Each solenoid coil slides over a 20 mm tube and needs one removable fastener that clamps it and doesn't shake loose on a crane or tractor. From the coil's outer end, where the coil's own hole is 22 mm wide, the tube is plain for 3 mm and threaded M20 x 1 up to 16 mm; a 16.5 mm tip with spanner flats then runs to 21 mm, with a hand-override pin in its end that must stay within reach. A 20 x 2 mm O-ring is available to brake the fastener on the tube, neighbouring tubes are 38 mm apart, the valve stands outdoors, and 16,000 are needed a year.

The fastener must clamp, resist vibration and leave the tube's tip free. It is a round nut turned from free-cutting 11SMnPb30, zinc plated against weather.

Its mouth has a 23.2 mm recess, 2.65 mm deep, which squeezes the O-ring's 2 mm cord to 1.6 mm. The ring lies on the plain 3 mm of tube and grips it, so the nut doesn't work loose. The face round the recess bears on the coil outside its 22 mm hole.

Next comes a 20.8 mm clearance bore up to 5.5 mm. The thread starts only there, so it can't run onto the plain tube before the coil is tight. It is 10 mm long.

At 15.5 mm the nut ends just short of the tip, and it is open right through, so the flats and the override pin stay accessible. Its 27 mm outside leaves 11 mm between neighbouring nuts. A smooth outside would give no grip to tighten or undo the nut against the O-ring's drag, so the outer 8 mm has a straight knurl. Its 84 grooves are 0.45 mm deep and about 1 mm apart, and it measures no more than 27 mm over the crests.

CAD program (OpenSCAD, mm):

```openscad
// Coil nut.

$fn = 96;
eps = 0.01;

SEAL_GAP = 1.6;
SEAL_W = 2.65;
CORE_SEAL = [20, 2];
CORE_SEAL_D = CORE_SEAL[0] + 2 * SEAL_GAP;
TUBE_D = 20;
NUT_D = 27;
NUT_L = 15.5;
NUT_KNURL = 8;
NUT_THREAD = 10;
KNURL_TEETH = 84;  // about 1 mm apart
KNURL_DEEP = 0.45;

NUT = [
    [NUT_D - 1.2, 0],
    [NUT_D - 0.6, 0.3],
    [NUT_D - 0.6, NUT_L - NUT_KNURL - 0.3],
    [NUT_D, NUT_L - NUT_KNURL],
    [NUT_D, NUT_L - 0.8],
    [NUT_D - 1.6, NUT_L]
];
NUT_BORE = [
    [CORE_SEAL_D + 0.6, -eps],
    [CORE_SEAL_D + 0.6, 0],
    [CORE_SEAL_D, 0.5],
    [CORE_SEAL_D, SEAL_W],
    [TUBE_D + 0.8, SEAL_W],
    [TUBE_D + 0.8, NUT_L - NUT_THREAD]
];

// Revolves an outline of [diameter, z] about Z.
module turned(outline) {
    rotate_extrude()
        polygon(concat(
            [[0, outline[0][1]]],
            [for (p = outline) [p[0] / 2, p[1]]],
            [[0, outline[len(outline) - 1][1]]]
        ));
}

// The grooves of a straight knurl, which leave its crests on NUT_D.
module knurl() {
    translate([0, 0, NUT_L - NUT_KNURL - 0.3 - eps])
        linear_extrude(height = NUT_KNURL + 0.3 + 2 * eps)
            for (i = [0.5 : KNURL_TEETH])
                rotate(i * 360 / KNURL_TEETH)
                    translate([NUT_D / 2 - KNURL_DEEP, 0])
                        rotate(-45)
                            square(1);
}

difference() {
    turned(NUT);
    translate([0, 0, -eps])
        cylinder(d = TUBE_D, h = NUT_L + 2 * eps);
    turned(NUT_BORE);
    knurl();
}
```
